A chromed piston rod, 15.97 mm across, needs a plain bearing in the front cover of an air cylinder. The cover is aluminium, with a 20.00 mm seat, 6 mm deep, open toward the piston. Taking the floor of that seat as datum, the bearing may fill the depth but not stand out of it, because a urethane stop lies round the mouth and the piston lands on it.

Separate guide bearings carry the tool's side load, so this one only steadies the rod and keeps it central in its seal. The rod slides up to 500 mm/s in grease, for 750 km. The bearing must stay put without a fastener and must not pinch the rod once it is fitted.

Bronze runs well against hard chrome with only grease, so the bush is phosphor bronze, turned from tube with its outside and bore in one chucking.

An outside of 20.05 mm gives a 0.05 mm press fit, which holds it in the aluminium without a fastener. Pressing also squeezes the bore, by an estimated 0.03 mm. I therefore turn the bore to 16.04 mm, so that it ends near 16.01 mm and leaves the rod about 0.04 mm of play on the diameter; a bore finished at 16.01 mm would close to almost nothing.

The length is the full 6 mm of the seat, since a longer bearing steadies the rod better. Chamfers of 0.3 mm on all four edges start the bush squarely in its seat and let the rod enter without scraping.

CAD program (CadQuery, mm):

```python
"""Rod bush."""

import cadquery as cq

EDGE = 0.3  # broken edges and small lead-ins
BUMPER_SEAT_DEPTH = 2
NOSE_END = 15
NOSE_FLOOR = NOSE_END - BUMPER_SEAT_DEPTH
BUSH_D = 20.05
BUSH_AT = 7
BUSH_L = NOSE_FLOOR - BUSH_AT
BUSH_BORE = 16.04  # closes to 16.01 when the bush is pressed in

bush = (
    cq.Workplane("XY")
    .circle(BUSH_D / 2)
    .circle(BUSH_BORE / 2)
    .extrude(BUSH_L)
    .edges("%CIRCLE")
    .chamfer(EDGE)
)

result = bush
```
